Two stacks of pouch cells stand side by side in a 44 V drone battery. At the bottom, the lowest two cells of one stack must be joined electrically to the lowest two of the other.

- Current: 25 A for an hour, 100 A for short peaks.
- Datum: midway between the stacks, at the underside of the lowest cells.
- The tabs are 16 mm wide, centred 20.5 mm either side. Their folded faces lie in one plane, from 1.5 to 13 mm up.
- Other live links begin 16 mm up in the same columns, and 48.5 mm out from the middle.
- The joint to the nickel-plated tabs must be made by hand without overheating the cells.
- 120 a year.

The whole battery current crosses here, so the link is copper. It is 57 x 11.5 mm and covers all four tab faces from edge to edge. It stays 3 mm below the next links and 20 mm short of the outer ones.

Current flows along its length through 11.5 x 0.5 = 5.75 mm². The 25 mm between the tabs has about 0.075 mΩ, which loses 0.05 W at 25 A and 0.75 W at 100 A. More thickness would gain little and would draw more heat while soldering.

It is laser-cut from 0.5 mm sheet, then tinned so that the solder takes quickly. The 2 mm corner radii leave no sharp point against the insulation.

CAD program (CadQuery, mm):

```python
"""Bridge link, drawn flat about its own middle, which lies 7.25 mm above the brief's datum. x runs across the stacks, y up; z = 0 lies on the tabs and z points away from the cells."""

import cadquery as cq

CELL = (75, 170, 7.2)
CELL_TAPE = 0.05
SIDE_GAP = 2
CELL_X = (CELL[0] + SIDE_GAP) / 2
CELL_PITCH = CELL[2] + CELL_TAPE
TAB_X = 18
TAB_W = 16
LINK_T = 0.5

width = 2 * (CELL_X - TAB_X) + TAB_W
length = 2 * CELL_PITCH - 3
thick = LINK_T
r = 2

result = (
    cq.Workplane("XY")
    .box(width, length, thick, centered=(True, True, False))
    .edges("|Z")
    .fillet(r)
)
```
